- Outer skin of a driverless truck's right rear corner. One per truck, 30 a year.
- Datum: x forward from the rear axle, y outward from the centreline, z from the floor.
- It joins the leg's skin at x 460, y 1115, and the tail plate at x −445, y 800. Between them it follows the cabinet's corner, bevelled from x −330, y 1115 to x −445, y 1000.
- Skirt at z 88; deck underside at z 602.
- Wheel: a 494 mm side plate, flush with the skin, axis at x 0, z 254. It rises up to 12 mm as the axle rocks.
- A safety scanner stands on a shelf at z 315, axis at x −342, y 945, 82 mm high. It must see 270° round the corner.
- A range sensor, 29 x 53 mm, sits at x −214, z 515, with M4 screws on 38 x 70 mm.
- A deck rib pulls up on it with 4 kN when the truck is lifted.

Three flat faces meet at two 45° corners. I bend them from one 6 mm S235 blank, with 8 mm inside radii, which saves two long corner welds on a visible face. The blank is laser cut with all its openings but the scanner's notch, bent, notched, tapped and painted. The notch's front edge lies 8 mm from a bend, where the die can't support it and the edge would bulge, so the notch is cut with plasma after bending.

The wheel arch has a radius of 275 mm about z 245 and runs straight down from there. It leaves 28 mm before and behind the wheel's side plate. Its top is at 520 mm; the plate's top is at 501 mm and rises to 513 mm, so 7 mm remains at full rock. Above the arch, 82 mm of skin carries on to the deck.

The scanner's notch is 125 mm high, from z 315 to 440. It runs from the bevel, near its front bend, round to y 840 on the tail face. The skin stays whole above and below it.

The scanner doesn't get its 270° yet: from its axis over the shelf it sees only 136° through the notch, 134° short. A larger notch won't mend that, as the axis lies 170 mm inside the side face and 103 mm inside the tail face. So I ask the shelf's designer to move the scanner out to x −455, y 1125, with its blind quarter toward the truck, before this skin is made. It will stand there on a 6 mm plate, which is screwed to the shelf's two scanner holes and runs out through the notch. It then looks along both faces, 10 mm clear of them, and the truck hides only the quarter between them: 360 − 90 = 270°. Its case stands 60 mm proud of both faces, which the truck's clearances must allow for. The notch suits the plate: its lower edge is level with the shelf's top, and 119 mm stay open above the plate for the cable. The model still lacks this move and the plate.

At 6 mm the skin takes the range sensor's M4 threads directly.

CAD program (CadQuery, mm):

```python
"""Rear side right. Here y runs to the truck's left, so the part lies at negative y."""

import math

import cadquery as cq

HALF = 1115  # half the width
TAIL_X = -445
SEAM_X = 460
TAIL_BEVEL = 115
SKIRT_Z = 88
DECK_Z = 610
SKIN = 6
WALL = 8
BODY_TOP = DECK_Z - WALL
TAIL_HALF = 800  # where the rear sides meet the rear plate
ARCH_R, ARCH_Z = 275, 245
NOTCH_X, NOTCH_Y, NOTCH_Z = -340, 840, (315, 440)  # for the plates and cables of the safety scanners, which are to move outside
RANGE_SENSOR = (-214, 515)
RANGE_CUT, RANGE_SCREWS = (30, 54), (38, 70)
BEND = 8  # inside radius of the bends


def make_rear_side_left():
    bevel_x, bevel_y = TAIL_X + TAIL_BEVEL, HALF - TAIL_BEVEL
    miter = SKIN * math.tan(math.radians(22.5))
    outer = [(bevel_x, HALF), (TAIL_X, bevel_y)]
    inner = [(bevel_x + miter, HALF - SKIN), (TAIL_X + SKIN, bevel_y - miter)]

    # the bent plate
    side = (
        cq.Workplane("XY", origin=(0, 0, SKIRT_Z))
        .polyline([(SEAM_X, HALF), *outer, (TAIL_X, TAIL_HALF),
                   (TAIL_X + SKIN, TAIL_HALF), *reversed(inner), (SEAM_X, HALF - SKIN)])
        .close()
        .extrude(BODY_TOP - SKIRT_Z)
    )
    for corners, radius in ((outer, BEND + SKIN), (inner, BEND)):
        for x, y in corners:
            middle = (x, y, (SKIRT_Z + BODY_TOP) / 2)
            side = side.edges(cq.selectors.NearestToPointSelector(middle)).fillet(radius)

    # wheel arch, and the cut-out and tapped holes of the range sensor
    face = cq.Workplane("XZ", origin=(0, HALF, 0))  # extrudes inward
    arch = face.center(0, ARCH_Z - ARCH_R).slot2D(4 * ARCH_R, 2 * ARCH_R, 90).extrude(SKIN)
    window = face.center(*RANGE_SENSOR).rect(*RANGE_CUT).extrude(SKIN).edges("|Y").fillet(3)
    screws = face.center(*RANGE_SENSOR).rarray(*RANGE_SCREWS, 2, 2).circle(2).extrude(SKIN)
    side = side.cut(arch).cut(window).cut(screws)

    # the corner notch, cut square to both faces
    edge = NOTCH_X + HALF - bevel_x
    notch = (
        cq.Workplane("XY", origin=(0, 0, NOTCH_Z[0]))
        .polyline([(NOTCH_X - 20, edge + 20), (NOTCH_X + 60, edge - 60), (NOTCH_X, NOTCH_Y),
                   (TAIL_X - 20, NOTCH_Y), (TAIL_X - 20, edge)])
        .close()
        .extrude(NOTCH_Z[1] - NOTCH_Z[0])
    )
    return side.cut(notch)


result = make_rear_side_left().mirror("XZ")
```
